A flat belt under a laboratory shaker's chassis turns the upright drive shaft through this part. Heights in mm, from the shaft's lower end.
- The shaft is 8 mm in diameter and enters from above. It has a flat 0.5 deep and 5 long, centred at height 10.5.
- The endless elastic belt is 235 long unstretched, 6 wide and 0.6 thick. It runs centred at height 4 and should be stretched by about 8%.
- The motor's pulley is 24 in diameter, with its axis 62 away.
- The motor draws 6 W at 3,000 rpm, so it gives at most 19 N mm. The shaft must reach 1,200 rpm with some speed in hand.
- A cover plate lies at height -2, and a circlip on the shaft at 15.
- It must come off the shaft for service.
- Yearly number: 2,000.

Speed and belt stretch together set the diameter at 55 mm. The shaft then reaches 3,000 x 24.6 / 55.6 = 1,327 rpm. The belt's path is 2 x 62 + 3.14 x 40.1 + 31² / (4 x 62) = 254 mm, 8% over its free length.

The pulley is turned from 6061 aluminium, with bore and rim cut in one chucking so that the rim runs true. The rim is 8 mm wide for a 6 mm belt. It is crowned, 0.3 mm higher in radius at the middle than at the edges, which keeps the belt centred without flanges.

A 20 mm hub above the rim leaves 6 mm of metal round the bore for an M4 set screw. The screw meets the shaft's flat at 10.5 mm, just above the rim, where a key can reach it. The torque there is at most 19 x 55.6 / 24.6 = 43 N mm. At 14.5 mm overall, the hub stops 0.5 mm under the circlip.

The part in CadQuery (millimetres):

```python
"""Driven pulley."""

import cadquery as cq

BORE = 8
RIM_W = 8
HUB_H = 6.5
CROWN = 0.3
SET_Z = 10.5
BIG_D = 55
BIG_HUB = 20
d = BIG_D
hub = BIG_HUB
bore = BORE

wheel = (
    cq.Workplane("XZ")
    .moveTo(d / 2 - CROWN, 0)
    .threePointArc((d / 2, RIM_W / 2), (d / 2 - CROWN, RIM_W))
    .lineTo(hub / 2, RIM_W)
    .lineTo(hub / 2, RIM_W + HUB_H)
    .lineTo(bore / 2, RIM_W + HUB_H)
    .lineTo(bore / 2, 0)
    .close()
    .revolve(360, (0, 0, 0), (0, 1, 0))
)
set_hole = cq.Workplane("XZ").center(0, SET_Z).circle(2).extrude(hub)

result = wheel.cut(set_hole)
```
